A spring cylinder helps to hold up a robot's arm. Its rod pulls on a crank pin through this end piece. Datum: the pin's axis and the middle of the piece's width.
- Bearing: spherical roller, 40 × 90 × 33 mm, centred on the datum. It goes in from one side and needs grease.
- Seals: 50 × 68 × 8 mm on both sides. On the open side the seal sits in a ring 8.5 mm wide, pressed into the bearing's 90 mm bore.
- Rod: M36×2 stud, 44 mm long, with its shoulder 116 mm from the pin's axis.
- Room: a slot 58 mm wide in the arm, and 80 mm round the pin's axis on the side away from the rod.
- Pull: 21 to 33 kN at every swing of the arm.
- Dust and weld spatter.
- Yearly need: 1,500.

Ring, neck and bearing bore make a simple shape to cast, so this is ductile iron, sand cast round one core, then bored and tapped.

The width is 50 mm: 33 for the bearing and 8.5 on each side for the seals. That leaves 4 mm each side in the slot. The neck, 55 mm across, swings into the slot too, and has only 1.5 mm each side. The 90 mm seat is bored from one side and ends at a shoulder, behind which the second seal has its own 68 mm seat.

The ring is 130 mm across, about 20 mm thick round the bearing. The side with the grease hole through it bears 16,500 / (19 × 44) = 20 MPa. The neck is 55 mm across, and round the thread it bears 33,000 / 1,360 = 24 MPa. Both are low for a load that repeats this often.

The thread is 48 mm deep, so the rod's shoulder seats before the stud touches bottom. The grease nipple's hole enters from the rim.

The part in build123d (millimetres):

```python
"""Balancer ear."""

import functools
import math
from collections import namedtuple
from build123d import *

Faced = namedtuple("Faced", "name way level")
Seat = namedtuple("Seat", "name way level spots d depth cored lead", defaults=(0, 1))
Grooved = namedtuple("Grooved", "name way level spots d depth island")
Reamed = namedtuple("Reamed", "name way level spots d depth through", defaults=(False,))
Tapped = namedtuple("Tapped", "name way level spots d depth through reach headings", defaults=(False, 0, ()))
Chamfered = namedtuple("Chamfered", "name way level spots d depth", defaults=(1.5,))
Pocket = namedtuple("Pocket", "name way level outline depth")
Ring = namedtuple("Ring", "bore outer width")


def polar(r, angle, centre=(0, 0)):
    return centre[0] + r * math.cos(math.radians(angle)), centre[1] + r * math.sin(math.radians(angle))


def bearing_of(a, b):
    return math.degrees(math.atan2(b[1] - a[1], b[0] - a[0]))


def tangents(outline):
    """For each circle, the direction from its centre to where the belt leaves it."""
    return [bearing_of(a, b) - math.degrees(math.acos((a[2] - b[2]) / math.dist(a[:2], b[:2]))) for a, b in zip(outline, outline[1:] + outline[:1])]


PITCH = {3: 0.5, 4: 0.7, 5: 0.8, 6: 1, 8: 1.25, 10: 1.5, 12: 1.75, 14: 1.5, 16: 2, 20: 1.5, 24: 3, 36: 2}
DRILL_POINT = 140
SEAL_LEAD = 30  # degrees, of the chamfer that leads an O-ring into its bore
DRAFT = 1.5
GREASE_NIPPLE_D = 6  # thread, major diameter


def grease_way(way, level, spots, reach):
    return Tapped("grease nipples", way, level, spots, GREASE_NIPPLE_D, 8, reach=reach)


EAR_BEARING = Ring(40, 90, 33)  # 22308
EAR_SEAL = Ring(50, 68, 8)
ROD_THREAD = 36
ROD_STUD = 44
EAR_D, EAR_WIDTH, EAR_NECK = 130, 50, 116
EAR_CAP = (EAR_WIDTH - EAR_BEARING.width) / 2
EAR_CUTS = [
    Seat("bearing seat", "+Y", EAR_WIDTH / 2, [(0, 0)], EAR_BEARING.outer, EAR_WIDTH - EAR_CAP, EAR_SEAL.outer - 6),
    Seat("seal seat", "+Y", EAR_CAP - EAR_WIDTH / 2, [(0, 0)], EAR_SEAL.outer, EAR_CAP + 1, EAR_SEAL.outer - 6),
    Faced("neck", "-X", -EAR_NECK),
    Tapped("rod thread", "-X", -EAR_NECK, [(0, 0)], ROD_THREAD, ROD_STUD + 4),
]
EAR_JIG = [grease_way("+Z", EAR_D / 2, [(0, 0)], 21)]


def tube(inside, outside, start, end, lead=0):
    edge = (-lead,) if lead else ()
    return [(inside / 2, start, *edge), (outside / 2, start, *edge), (outside / 2, end, *edge), (inside / 2, end, *edge)]


WAYS = {"+X": Vector(1, 0, 0), "-X": Vector(-1, 0, 0), "+Y": Vector(0, 1, 0), "-Y": Vector(0, -1, 0), "+Z": Vector(0, 0, 1), "-Z": Vector(0, 0, -1)}


def point(way, level, spot=(0, 0)):
    xyz = list(spot[:2])
    xyz.insert("XYZ".index(way[-1]), level)
    return Vector(xyz)


def place(way, level, spot=(0, 0), turn=0):
    """A frame on a face, Z along way; its X lies turn degrees from the first of the two other axes toward the second."""
    return Plane(point(way, level, spot), x_dir=point(way, 0, polar(1, turn)), z_dir=WAYS[way]).location


def belt(outline, axis="Z", level=0):
    """The face inside an outline."""
    if len(outline) == 1:
        return Face(Wire.make_circle(outline[0][2], Plane(place("+" + axis, level, outline[0]))))
    leave, edges = tangents(outline), []
    for k, (a, b) in enumerate(zip(outline, outline[1:] + outline[:1])):
        sweep = (leave[k] - leave[k - 1]) % math.copysign(360, a[2])
        arc = [point(axis, level, polar(a[2], leave[k - 1] + f * sweep, a)) for f in (0, 0.5, 1)]
        edges += [Edge.make_three_point_arc(*arc), Edge.make_line(arc[2], point(axis, level, polar(b[2], leave[k], b)))]
    return Face(Wire(edges))


def corners(profile):
    """A closed profile (r, z, size) corner by corner: one point if sharp, two for a chamfer (size < 0), three on a radius."""
    out = []
    for a, b, c in zip(profile[-1:] + profile[:-1], profile, profile[1:] + profile[:1]):
        here = Vector(b[:2])
        back, on = (Vector(a[:2]) - here).normalized(), (Vector(c[:2]) - here).normalized()
        if len(b) == 2:
            out.append([here])
        elif b[2] < 0:
            out.append([here - back * b[2], here - on * b[2]])
        else:
            half = math.radians(back.get_angle(on)) / 2
            out.append([here + back * b[2] / math.tan(half), here + (back + on).normalized() * b[2] * (1 / math.sin(half) - 1), here + on * b[2] / math.tan(half)])
    return [[(p.X, p.Y) for p in corner] for corner in out]


def section(profile, where=Location()):
    """The face of a profile, to be revolved about the Z of where."""
    points = [[Vector(r, 0, z) for r, z in corner] for corner in corners(profile)]
    edges = []
    for corner, after in zip(points, points[1:] + points[:1]):
        if len(corner) > 1:
            edges.append(Edge.make_line(*corner) if len(corner) == 2 else Edge.make_three_point_arc(*corner))
        edges.append(Edge.make_line(corner[-1], after[0]))
    return Face(Wire(edges)).moved(where)


def spun(profile, axis="Z", spot=(0, 0)):
    return Solid.revolve(section(profile, place("+" + axis, 0, spot, -100)), 360, Axis(point(axis, 0, spot), WAYS["+" + axis]))


def slab(outline, axis, start, end, edge=0, draft=0, foot=0):
    """An outline drawn from start to end; it narrows by draft, and is rounded by edge at the end and by foot at the start."""
    way = point(axis, end - start)
    face = belt(outline, axis, start)
    face = face if face.normal_at().dot(way) > 0 else -face
    solid = Solid.extrude_taper(face, way, draft) if draft else Solid.extrude(face, way)
    for radius, which in ((edge, -1), (foot, 0)):
        if radius:
            solid = solid.fillet(radius, solid.faces().sort_by(Axis((0, 0, 0), way))[which].edges())
    return solid


def boss(spot, r, axis, start, end, edge=0, draft=0):
    return slab([(*spot[:2], r)], axis, start, end, edge, draft)


def core_size(cut):
    """The drill under a tapped or reamed hole, and how deep its full diameter goes."""
    if isinstance(cut, Tapped):
        return round((cut.d - PITCH[cut.d]) * 10 - 0.01 * (cut.d == 12)) / 10, max(cut.depth + 2 * PITCH[cut.d], cut.reach)
    return cut.d - 0.2, cut.depth + 0.505


def mouths(cut):
    """A frame at the mouth of each hole, Z toward the tool."""
    if isinstance(cut, Tapped) and cut.headings:
        return [place(cut.way, cut.level, spot, heading) * Rot(0, 90, 0) for spot, heading in zip(cut.spots, cut.headings)]
    return [place(cut.way, cut.level, spot) for spot in cut.spots]


def machine(cuts):
    """Takes seats and holes out of the part that is being built."""
    tools = []
    for cut in cuts:
        if isinstance(cut, Faced):
            continue
        if isinstance(cut, Pocket):
            tools.append(Solid.extrude(belt(cut.outline, cut.way[1], cut.level), WAYS[cut.way] * -cut.depth))
            continue
        r = cut.d / 2
        profile = [(0, 1), (r, 1), (r, -cut.depth), (0, -cut.depth)]
        if isinstance(cut, Seat) and cut.lead:
            profile[:2] = [(0, 0), (r + cut.lead, 0), (r, -cut.lead)]
        if isinstance(cut, Grooved):
            profile = tube(cut.island, cut.d, -cut.depth, 1)
        if isinstance(cut, Chamfered):
            profile[:2] = [(0, 0), (r + cut.depth * math.tan(math.radians(SEAL_LEAD)), 0)]
        if isinstance(cut, (Tapped, Reamed)) and not cut.through:
            core, deep = core_size(cut)
            profile[-1:] = [(core / 2, -cut.depth), (core / 2, -deep), (0, -deep - (core <= 25) * core / 2 / math.tan(math.radians(DRILL_POINT / 2)))]
        tool = spun(profile)
        tools += [tool.moved(mouth) for mouth in mouths(cut)]
    add(tools, mode=Mode.SUBTRACT)


@functools.cache
def cast_balancer_ear():
    with BuildPart() as ear:
        add([slab([(0, 0, EAR_D / 2), (-85, 0, 27)], "Y", 0, side * EAR_WIDTH / 2, 5, DRAFT) for side in (1, -1)])
        add(spun([(0, -EAR_NECK), (27.5, -EAR_NECK), (27.5, -68, 20), (20, -52), (0, -52)], "X"))
        add(boss((0, 0), EAR_SEAL.outer / 2 - 3, "Y", -EAR_WIDTH, EAR_WIDTH), mode=Mode.SUBTRACT)
    return ear.part


with BuildPart() as ear:
    add(cast_balancer_ear())
    machine(EAR_CUTS + EAR_JIG)

result = ear.part
```
